We need a long shaft that brings power from a belt pulley, at the back of a turret, to a bevel gear at the front.

Zero is the shoulder of the gear's stub.
- Stub: 20 mm across, 23 mm long, cross-drilled 6 mm at 15 mm. The gear's own bearings carry this end, the last centred 19 mm ahead of zero.
- Surrounding tube: bore 32 mm up to 34 mm, then 27 mm.
- Rear ball bearing: 20 × 52 × 15, from 298.5 mm.
- Pulley: bore 20 mm, directly behind the bearing, with a 6 × 32 key centred at 334.5 mm.
- Pulley nut: M20 × 1, 9.6 mm wide, seated at 355.5 mm.
- A plate closes the space at 368.5 mm.

Torque peaks at 40 N·m; speed reaches 5,000 rpm. The belt pulls with up to 1.12 kN, centred at 344.5 mm. Quantity: 200 a year.

With 27 around it, the shaft can be 25 for most of its length, 1 clear a side. Between the gear's bearing and the rear one it spans about 325. Its first whirling speed is then π/2 × 0.00625 × 5,170/0.325² = 480 Hz, or 29,000 rpm, so no middle bearing is needed.

The front end swells to 30, where the tube is wider, and holds a 20 socket, 24 deep, for the gear's stub. A 6 cross pin carries the torque: 40/0.02 = 2,000 N on each shear plane, 71 N/mm².

Behind the 25 shoulder come the bearing seat at 20.01, a slightly smaller seat for the pulley, and the thread. The end stands 2 short of the plate. The 18.8 relief at the bearing's shoulder sees 31 N/mm² in torsion and 65 in bending from the belt.

42CrMo4 is turned on the tailstock and the tail's seats are ground; no surface needs hardening.

CAD program (build123d, mm):

```python
"""Drive shaft."""

import math
from build123d import *

FIT = 0.03
TIGHT = 0.01  # on the shaft: bearing seats, dowels
PRESS = 0.02
RELIEF = (0.6, 2.5)  # grinding reliefs: depth, width
TOOL_R = 0.5
GROOVE_DEEP = 3
GROOVE_WIDE = 4.8
RIGHT = (1, 0, 0)
UP = (0, 0, 1)
STATION_Y = 52.5
B6304 = (20, 52, 15)
KEYS = {6: (6, 3.5, 2.8), 8: (7, 4, 3.3), 14: (9, 5.5, 3.8)}  # DIN 6885 by width: height, depth in shaft and in hub
PULLEY_KEY = (6, 32, 484)
KEY_CORNER = {6: 1.5, 8: 2, 14: 3}  # corner radii of keyways for square-ended keys, by width; this shaft's key has round ends
STUB_S = 97
CROSS_PIN_S = 112
END_S = 120
STUB_D = 20
DOG_D = 30
TAIL_BEARING_Y = 448
PULLEY_NUT_Y = 505
DRIVE_END_Y = 516
DRIVE_D = 25
SOCKET_L = END_S + 1 - STUB_S


def spot(at, out):
    """A place on a face, its z pointing out of the metal."""
    return Plane(at, z_dir=out).location


def turned(*rows, mode=Mode.ADD):
    """Revolves a closed half section of (diameter, z) about z; a third number chamfers that corner, or rounds it if negative."""
    at, edges, points = [Vector(row[0] / 2, row[1]) for row in rows], [sum(row[2:]) for row in rows], []
    for k, edge in enumerate(edges):
        points += [at[k] + (at[n % len(at)] - at[k]).normalized() * edge for n in (k - 1, k + 1)] if edge > 0 else [at[k]]
    with BuildSketch(Plane.XZ) as half:
        Polygon(*points, align=None)
        for corner, edge in zip(at, edges):
            if edge < 0:
                fillet(half.vertices().sort_by_distance(corner)[0], -edge)
    return revolve(half.sketch, Axis.Z, mode=mode)


def seal_groove(d, z, way, deep=GROOVE_DEEP, wide=GROOVE_WIDE, radius=0):
    """An O-ring's groove in a bore (way 1) or on a shaft (-1)."""
    floor, mouth = d + 2 * way * deep, d - way
    turned((mouth, z - wide / 2), (floor, z - wide / 2, -radius), (floor, z + wide / 2, -radius), (mouth, z + wide / 2), mode=Mode.SUBTRACT)


def relief(d, shoulder, side, way=-1):
    """Lets the grinding wheel run out on one side of a shoulder, in a bore (way 1) or, with round corners, on a shaft (-1)."""
    seal_groove(d, shoulder + side * RELIEF[1] / 2, way, *RELIEF, TOOL_R * (way < 0))


def drill(places, *steps, point=True):
    """Stepped holes of (diameter, depth); the last step ends in the drill's point."""
    rows, top = [(0, 0)], 0
    for d, depth in steps:
        rows, top = rows + [(d, -top), (d, -depth)], depth
    tool = turned(*rows, (0, -top - 0.3 * steps[-1][0] * point), mode=Mode.PRIVATE)
    add([place * tool for place in places], mode=Mode.SUBTRACT)


def bore(places, *steps):
    drill(places, *steps, point=False)


def centre_holes(*places, d=4):
    add([place * turned((0, 0), (d, 0), (0, -d / 2 / math.tan(math.radians(30))), mode=Mode.PRIVATE) for place in places], mode=Mode.SUBTRACT)


def key_seat(d, key, y0=0, turn=0):
    """Where a key lies on a shaft that begins at y0."""
    return Rot(0, 0, turn) * Plane((d / 2 - KEYS[key[0]][1], 0, key[2] - y0), x_dir=UP, z_dir=RIGHT).location


def shaft_keyway(d, key, y0, turn=0, square=True):
    with BuildPart(mode=Mode.PRIVATE) as slot:
        with BuildSketch():
            if square:
                RectangleRounded(key[1] + 2 * KEY_CORNER[key[0]], key[0], KEY_CORNER[key[0]])
            else:
                SlotOverall(key[1], key[0])
        extrude(amount=key[0])
        fillet(slot.edges().group_by(Axis.Z)[0], TOOL_R)
    add(key_seat(d, key, y0, turn) * slot.part, mode=Mode.SUBTRACT)


y0 = STATION_Y + STUB_S
shoulder, end, (d, _, width) = TAIL_BEARING_Y - y0, DRIVE_END_Y - y0, B6304
step, nut = shoulder + width - 1, PULLEY_NUT_Y - y0
with BuildPart() as shaft:
    turned((STUB_D, 0, 0.8), (DOG_D, 0, 0.5), (DOG_D, 30), (DRIVE_D, 34), (DRIVE_D, shoulder), (d + TIGHT, shoulder),
           (d + TIGHT, step), (d - FIT, step), (d - FIT, nut - 1.5), (d - 1.6, nut - 1.5), (d - 1.6, nut + 1), (d, nut + 1), (d, end, 0.8), (0, end), (0, SOCKET_L), (STUB_D, SOCKET_L))
    for z in (shoulder, step):
        relief(d, z, 1)
    bore([spot((DOG_D, 0, CROSS_PIN_S - STUB_S), RIGHT)], (6 - PRESS, 2 * DOG_D))
    shaft_keyway(d, PULLEY_KEY, y0, square=False)
    centre_holes(Pos(0, 0, end))

result = shaft.part
```
